The forearm of a hand-posed toy robot is a shell in two halves; this is the half toward the body. Datum: the elbow axis at the seam, arm hanging.

- Elbow link: a round tongue, 15.8 mm across, reaches 4.5 mm to this side of the seam. Its 7.6 mm bore turns on this part through 95°. Beyond the tongue is a round recess of 16.5 mm.
- The link's heel, 6.6 to 10.6 mm behind the axis and 10.7 mm below it, stops the straight arm.
- Other half: on the axis, a 20° cone, 4.8 mm wide and 0.8 mm high; 28 mm below, a 3.8 x 0.8 mm spigot. Each takes a 2.3 x 8 screw, head 4.4 mm.
- Wrist: a rubber ring, 13 mm outside with 1.5 mm cord, lies 35.5 mm below the axis. A 15 mm flange lies from 32.3 to 34.3 mm.
- Load: 15 N at the hand, or 0.9 N m at the elbow, shared by both halves.
- 200,000 a year.

This half has to be a bearing, a stop and a visible shell at once, which one ABS moulding drawn away from the seam can do, as its top end has draft for both sides of the mould. The wall is 1.8 mm.

At the elbow a 15.8 mm cheek starts 4.8 mm from the seam, so it clears the tongue by 0.3 mm. A boss runs from the cheek to the seam, 7.2 mm wide there and thicker at its root, and turns in the link's bore. Its end is a hollow cone that centres the other half's nose. Both screw heads sink in 4.9 mm wells and bear 2.3 mm from the seam.

When the arm is forced straight, the heel presses on the forearm's top end with 0.9 N m / 8.6 mm = 105 N. Over 4 x 9 mm in the two halves that is 3 MPa. For this bearing the top end rises 1° away from the seam as far as the neck, like the heel's underside. If it fell 1.2°, as the rest of the top end does, they would touch only near the seam. Under the neck that carries the cheek, such a fall would also be an undercut of 0.1 mm over 4.8 mm, which would hold the moulding on the core. The rising face reaches at least 10.7 mm behind the axis, 1.1 mm past the neck, to take the heel's whole width. The other half needs the same 1° rise, which is asked of its designer.

At the wrist a 12.4 mm eye squeezes the ring by 0.3 mm. Two ribs, cut to 15.15 mm, guide the flange, so that the ring only brakes.

CAD program (FreeCAD, mm):

```python
"""Left forearm inner."""

import math

import FreeCAD as App
import Part
from FreeCAD import Vector

WALL = 1.8  # shell wall
DRAFT = 0.75  # bosses, ribs and pockets
RING_CORD = 1.5
RING_SQUEEZE = 0.3
PIN_DRAFT, CLEAR_D = 0.6, 2.5
POST_D, SPIGOT_D, SPIGOT_H = 4.8, 3.8, 0.8  # the post's spigot locates the other half
WELL_D, WELL_BOSS_D, SEAT = 4.9, 7.2, 2.3  # a screw's head bears this far from the seam
REACH = 32  # further from a seam than any shell goes


def box(u0, u1, v0, v1):
    return [(u0, v0), (u1, v0), (u1, v1), (u0, v1)]


def tan(degrees):
    return math.tan(math.radians(degrees))


WRIST_DROP = 36.6
ARM_RING = 10
JOURNAL_FLANGE_D = 15
JOURNAL_FLANGE_T = 2
JOURNAL_RIB_Y = 4.6
ELBOW_D = 15.8
ELBOW_CHEEK = (4.8, 10.8)
ELBOW_NOSE = 20  # degrees: the other half's post ends in a cone, which seats in this half's boss
FOREARM_LEAN, FOREARM_CROWN, FOREARM_SOFT = 4, 3, 0.13
FOREARM_ROWS = [(0.2 - WRIST_DROP, -9.8, 9.6, 9.4, 3, 2.4, 4.4, 3.6), (-30, -10, 11, 10.6, 3.4, 2.8, 5.4, 4.4),
                (-21, -10.4, 12.4, 12.4, 4, 3.4, 6, 5), (-13.8, -10.8, 12.6, 12.5, 4, 3.4, 6, 5),
                (-10.8, -9.2, 11.6, 11.2, 3, 2.6, 4.6, 3.6)]
FOREARM_SCREWS = [(0, -28)]
FOREARM_NECK = [(-3.8, 0), (-3.8, -12), (9.6, -12), (9.6, -7, 3), (6.4, 0)]  # from the cheek's disc to the forearm
PIVOT_PLAY = 0.15


def spot(axis, at, h):
    """The point at h along an axis, over a place given in the other two."""
    return Vector(*{"x": (h, *at), "y": (at[0], h, at[1]), "z": (*at, h)}[axis])


def rod(axis, at, start, end, d, draft=0):
    """A round bar of diameter d at its start, which narrows by its draft."""
    base, along, length = spot(axis, at, start), spot(axis, (0, 0), end - start), abs(end - start)
    if draft:
        return Part.makeCone(d / 2, d / 2 - length * tan(draft), length, base, along)
    return Part.makeCylinder(d / 2, length, base, along)


def inset_corners(points, inset):
    """The corners of an outline, moved inward: one point for a sharp corner, the three of its arc for a round one."""
    flat = [Vector(p[0], p[1], 0) for p in points]
    turn = math.copysign(1, sum(a.cross(b).z for a, b in zip(flat, flat[1:] + flat[:1])))
    corners = []
    for k, p in enumerate(flat):
        a, b = (p - flat[k - 1]).normalize(), (flat[(k + 1) % len(flat)] - p).normalize()
        bend = math.atan2(a.cross(b).z, a.dot(b))
        inward = Vector(-(a + b).y, (a + b).x, 0).normalize() * turn
        p = p + inward * (inset / math.cos(bend / 2))
        if len(points[k]) == 2:
            corners.append([p])
            continue
        r = max(points[k][2] - inset * math.copysign(1, bend * turn), 0.2)
        leg = r * abs(math.tan(bend / 2))
        corners.append([p - a * leg, p + (b - a).normalize() * (r / math.cos(bend / 2) - r), p + b * leg])
    return corners


def contour(axis, points, h, inset=0):
    """A closed outline at height h; a third number in a point rounds that corner."""
    corners = [[spot(axis, (p.x, p.y), h) for p in corner] for corner in inset_corners(points, inset)]
    edges = []
    for corner, following in zip(corners, corners[1:] + corners[:1]):
        if len(corner) == 3:
            edges.append(Part.Arc(*corner).toShape())
        edges.append(Part.makeLine(corner[-1], following[0]))
    return Part.Wire(edges)


def prism(axis, points, start, end, draft=0, inset=0):
    """An outline drawn out from start to end, which narrows by its draft."""
    base = contour(axis, points, start, inset)
    if not draft:
        return Part.Face(base).extrude(spot(axis, (0, 0), end - start))
    return Part.makeLoft([base, contour(axis, points, end, inset + abs(end - start) * tan(draft))], True, True)


def between(rows, s):
    """The row at s, on curves through the given rows that never overshoot them."""
    k = min(max(sum(r[0] <= s for r in rows) - 1, 0), len(rows) - 2)

    def rate(j, i):
        return (rows[j + 1][i] - rows[j][i]) / (rows[j + 1][0] - rows[j][0])

    def slope(j, i):
        p, q = rate(max(j - 1, 0), i), rate(min(j, len(rows) - 2), i)
        return 2 * p * q / (p + q) if p * q > 0 else 0

    step = rows[k + 1][0] - rows[k][0]
    t = (s - rows[k][0]) / step
    return [(1 + 2 * t) * (1 - t) ** 2 * rows[k][i] + t * t * (3 - 2 * t) * rows[k + 1][i] + step * t * (1 - t) * ((1 - t) * slope(k, i) - t * slope(k + 1, i))
            for i in range(8)]


def inset_row(rows, s, inset):
    """The row of the surface that lies inset under the form's own."""
    first, last = rows[0][0], rows[-1][0]
    row = between(rows, min(max(s, first), last))
    if not inset:
        return row
    near = []
    for k in range(-20, 21):
        t = s + inset * k / 20
        if first - 1e-6 <= t <= last + 1e-6:
            near.append((between(rows, t), math.sqrt(max(inset**2 - (t - s) ** 2, 0))))
    v0, v1, h = max(r[1] + d for r, d in near), min(r[2] - d for r, d in near), min(r[3] - d for r, d in near)
    moved = v0 - row[1], row[3] - h, row[2] - v1, row[3] - h
    return [s, v0, v1, h, *(max(facet - 0.6 * m, 0.3 * facet) for facet, m in zip(row[4:], moved))]


def section(row):
    """Corners of a section, from the seam over the top and back to the seam."""
    _, v0, v1, h, a0, b0, a1, b1 = row
    fit = min(1, 0.85 * (v1 - v0) / (a0 + a1))
    left, right = v0 + a0 * fit, v1 - a1 * fit
    run = 0.35 * (right - left)
    eave = h - min(run * tan(FOREARM_CROWN), 0.4 * h)
    low0, low1 = max(eave - b0, 0.2 * h), max(eave - b1, 0.2 * h)
    return [(v0, 0), (v0 + min(low0 * tan(FOREARM_LEAN), 0.7 * a0 * fit), low0), (left, eave), (left + run, h), (right - run, h), (right, eave),
            (v1 - min(low1 * tan(FOREARM_LEAN), 0.7 * a1 * fit), low1), (v1, 0)]


def hull(side, inset=0):
    """The half body of the forearm on one side of its seam; with an inset, the body that far under its skin. Its ends have draft."""
    rows = FOREARM_ROWS
    fine = [between(rows, rows[0][0] + (rows[-1][0] - rows[0][0]) * k / 200) for k in range(201)]
    run = [0]
    for a, b in zip(fine, fine[1:]):
        run.append(run[-1] + math.hypot(b[0] - a[0], max(abs(b[i] - a[i]) for i in (1, 2, 3))))
    wires, count = [], min(4 * len(rows) - 5, 23)
    for k in range(count):
        length = run[-1] * k / (count - 1)
        j = min(sum(r <= length for r in run) - 1, 199)
        t = (j + (length - run[j]) / (run[j + 1] - run[j])) / 200
        s = rows[0][0] + inset + t * (rows[-1][0] - rows[0][0] - 2 * inset)
        corners = section(inset_row(rows, s, inset))
        poles = [corners[0], *[(a[0] + f * (b[0] - a[0]), a[1] + f * (b[1] - a[1])) for a, b in zip(corners, corners[1:])
                               for f in (FOREARM_SOFT, 1 - FOREARM_SOFT)][1:-1], corners[-1]]
        points = [Vector(side * h, v, s + h * tan(1.2) * (1 - 2 * t)) for v, h in poles]
        spans = len(points) - 2
        curve = Part.BSplineCurve()
        curve.buildFromPolesMultsKnots(points, [3] + [1] * (spans - 1) + [3], list(range(spans + 1)), False, 2)
        wires.append(Part.Wire([curve.toShape()]))
    skin = Part.makeLoft(wires, False, False, False, 8).Faces[0]
    *rails, first, last = sorted(skin.Edges, key=lambda e: abs(e.CenterOfMass.x))
    chords = [Part.makeLine(e.Vertexes[0].Point, e.Vertexes[-1].Point) for e in (first, last)]
    shell = Part.Shell([skin, Part.Face(Part.Wire([first, chords[0]])), Part.Face(Part.Wire([last, chords[1]])),
                        Part.Face(Part.Wire([rails[0], chords[0], rails[1], chords[1]]))])
    shell.sewShape()
    return Part.Solid(shell)


def well_bosses(axis, side, places):
    return [rod(axis, p, 0, side * REACH, WELL_BOSS_D, -DRAFT) for p in places]


def wells(axis, side, places, d=SPIGOT_D, taper=0, deep=SPIGOT_H + 0.1):
    """For each screw: the well for its head, the hole for its shank and the recess for the spigot."""
    return [cut for p in places for cut in (rod(axis, p, side * SEAT, side * REACH, WELL_D, -DRAFT), rod(axis, p, 0, side * SEAT, CLEAR_D),
                                            rod(axis, p, 0, side * deep, d + 0.15, taper))]


def ring_eye(size, squeeze=RING_SQUEEZE):
    """The eye that squeezes a rubber ring of this bore."""
    return size + 2 * (RING_CORD - squeeze)


def journal_ribs(side, start, end):
    """Two ribs in a half shell, between two heights, on which a journal's flange runs."""
    ribs = [prism("x", box(y - 0.6, y + 0.6, start, end), 0, side * REACH, -PIN_DRAFT) for y in (JOURNAL_RIB_Y, -JOURNAL_RIB_Y)]
    return [rib.cut(rod("z", (0, 0), start - 1, end + 1, JOURNAL_FLANGE_D + PIVOT_PLAY)) for rib in ribs]


def forearm_notch():
    return rod("z", (0, 0), -WRIST_DROP - 1, 3 - WRIST_DROP, ring_eye(ARM_RING))


def forearm_stop(side):
    """The top end between seam and neck, on which the elbow's heel bears. Steel from the seam side forms it, so it rises 1 degree away from the seam."""
    near, top = ELBOW_CHEEK[0], FOREARM_ROWS[-1][0]
    rise = [(0, top - 0.7), (0, top), (side * near, top + near * tan(1)), (side * near, top - 0.7)]  # (x, z)
    plan = [(0, -4.6), (0, 11.2), (side * near, 10.7), (side * near, -4.1)]  # (x, y): its flanks lean, for the mould to shut on
    return prism("y", rise, -5, 12).common(prism("z", plan, top - 1, top + 1))


def make_left_forearm_inner():
    side = -1
    near, far = ELBOW_CHEEK
    room = hull(side, WALL)
    room = room.cut(well_bosses("x", side, FOREARM_SCREWS))
    room = room.cut(journal_ribs(side, -WRIST_DROP, WALL + JOURNAL_FLANGE_T + 0.6 - WRIST_DROP))

    half = hull(side)
    half = half.fuse([rod("x", (0, 0), side * near, side * (far - 0.6), ELBOW_D, 2),
                      prism("x", FOREARM_NECK, side * near, side * (far - 0.9), 2)]).removeSplitter()
    half = half.fuse(rod("x", (0, 0), side * (far - 0.7), side * far, ELBOW_D - 2.4, 30)).removeSplitter()
    half = half.fuse(forearm_stop(side)).removeSplitter()
    half = half.cut(room)
    half = half.cut([rod("x", (0, 0), side * near, side * (far - 2.2), ELBOW_D - 3, 2),
                     prism("x", FOREARM_NECK, side * near, side * (far - 2.5), 2, 1.5)])
    half = half.cut(forearm_notch())
    half = half.fuse(rod("x", (0, 0), 0, 1.5 - far, WELL_BOSS_D, -DRAFT)).removeSplitter()
    half = half.cut([*wells("x", side, [(0, 0)], POST_D, ELBOW_NOSE, SPIGOT_H), *wells("x", side, FOREARM_SCREWS)])
    return half.removeSplitter()


result = make_left_forearm_inner()
Part.show(result)
```
